When a robot overruns its swing, a stop block on its base has to slip and brake it; this part clamps that block from below, inside a curved T-slot. The slot's centre line has a radius of 408 mm. Its neck is 18 mm wide under 14 mm lips, and the chamber below is 34 mm wide and 22 mm high. Two M16 screws come down through the neck at 8° either side of the block's middle, reach 18 mm below the lips and pull with 70 kN each. Pins of 20 mm close the chamber 35.5° either side of the middle, and the block must be free to slide 20° each way. One goes into each of 400 robots a year.

Two screws pull 140 kN against narrow lips, so the shoe should bear along as much of them as the travel allows. The pins leave 68° between their faces. Less 40° of sliding, 28° remains, and the shoe takes 26°, about 185 mm.

It is a curved bar, 33 mm wide and 20 mm thick, with 1 mm of play across the chamber and 2 mm in height. Each lip overlaps it by 7.5 mm, so the pressure is 140,000 / (2 x 7.5 x 185) = 50 MPa.

The shoe is laser-cut from S355 plate, which gives the curve at no extra cost, and both holes are tapped through. With 18 mm of M16 engaged, the thread's shear stress is about 90 MPa, under half of what S355 bears before it yields. Tapping the shoe also saves loose nuts in a slot that no spanner reaches.

The part in FreeCAD (millimetres):

```python
"""Stop shoe. The origin is the centre of the slot's curve, at the height of the base's underside; the shoe's top meets the lips at z = 171."""

import math
import FreeCAD as App
import Part
from FreeCAD import Vector

Z = Vector(0, 0, 1)
SIDES = (1, -1)  # either side of the block's middle


def polar(radius, angle):
    return radius * math.cos(math.radians(angle)), radius * math.sin(math.radians(angle))


def oblong(x0, x1, y0, y1):
    return [(x0, y0), (x1, y0), (x1, y1), (x0, y1)]


BASE_HEIGHT = 185
STOP_ANGLE = 90
STOP_TRACK = 408
TRACK_LIP = 14
STOP_SHOE_ARC, STOP_SHOE_WIDTH, STOP_SHOE_THICK = 26, 33, 20
STOP_SCREW_D = 16
STOP_SCREWS = [Vector(*polar(STOP_TRACK, STOP_ANGLE + s * 8), BASE_HEIGHT - TRACK_LIP) for s in SIDES]


def tapped(places, d, through):
    """Tapped holes."""
    return [Part.makeCylinder(d / 2, through, p, -Z) for p in places]


def sector(section, middle, arc):
    """Revolves a section (radius, z) through an arc about the direction middle."""
    points = [Vector(r, 0, z) for r, z in section]
    face = Part.Face(Part.makePolygon(points + points[:1]))
    face.rotate(Vector(0, 0, 0), Z, middle - arc / 2)
    return face.revolve(Vector(0, 0, 0), Z, arc)


top = BASE_HEIGHT - TRACK_LIP
part = sector(oblong(STOP_TRACK - STOP_SHOE_WIDTH / 2, STOP_TRACK + STOP_SHOE_WIDTH / 2, top - STOP_SHOE_THICK, top), STOP_ANGLE, STOP_SHOE_ARC)
part = part.cut(tapped(STOP_SCREWS, STOP_SCREW_D, STOP_SHOE_THICK))

result = part
Part.show(result)
```
